Two upright cheeks hold the cylinder of a log splitter, one on each side of its box beam. Each needs a tie between its front edge and the beam's side, because the cylinder's thrust tries to lift that edge with up to 36 kN. The cheek is 10 mm thick and stands 21 mm out from the beam's side. Its front edge is upright from 43 to 86 mm above the beam's underside, then leans forward. A strip on the beam's side ends 8 mm ahead of that edge. Below, an M12 bolt goes in from above through a plate level with the beam's underside, and needs 37.7 mm of free height there. The product lives outdoors; 6,000 ties are needed a year.

A flat plate set across the cheek's front edge is the shortest tie, and it carries the lift as shear in its own plane. It is 31 mm wide, from the beam's side to the cheek's outer face, so it covers the whole 10 mm edge.

The top stops at 86 mm, where the cheek begins to lean. The bottom stops at 38 mm, just high enough for the bolt. That leaves 48 mm of height. In 8 mm S355, which also fills the room up to the strip, 36 kN over 384 mm² is 94 MPa of shear, even if this plate takes all the lift. It is a plain rectangle, laser-cut, tumbled to take off the burr, welded in and powder-coated with the beam.

The part in FreeCAD (millimetres):

```python
"""Cheek gusset, drawn flat about its middle: x runs across the beam, y up, and z = 0 is the face on the cheek's edge.

CHEEK_KNEE and GUSSET_Z are heights above the ground; the beam's underside is at 139.
"""

import FreeCAD as App
import Part
from FreeCAD import Vector

TUBE_W = 70
STOUT = 8
THICK = 10
CHEEK_X = 56
CHEEK_KNEE = 225
GUSSET_Z = 177
w = CHEEK_X + THICK - TUBE_W / 2
h = CHEEK_KNEE - GUSSET_Z
t = STOUT

result = Part.makeBox(w, h, t, Vector(-w / 2, -h / 2, 0))
Part.show(result)
```
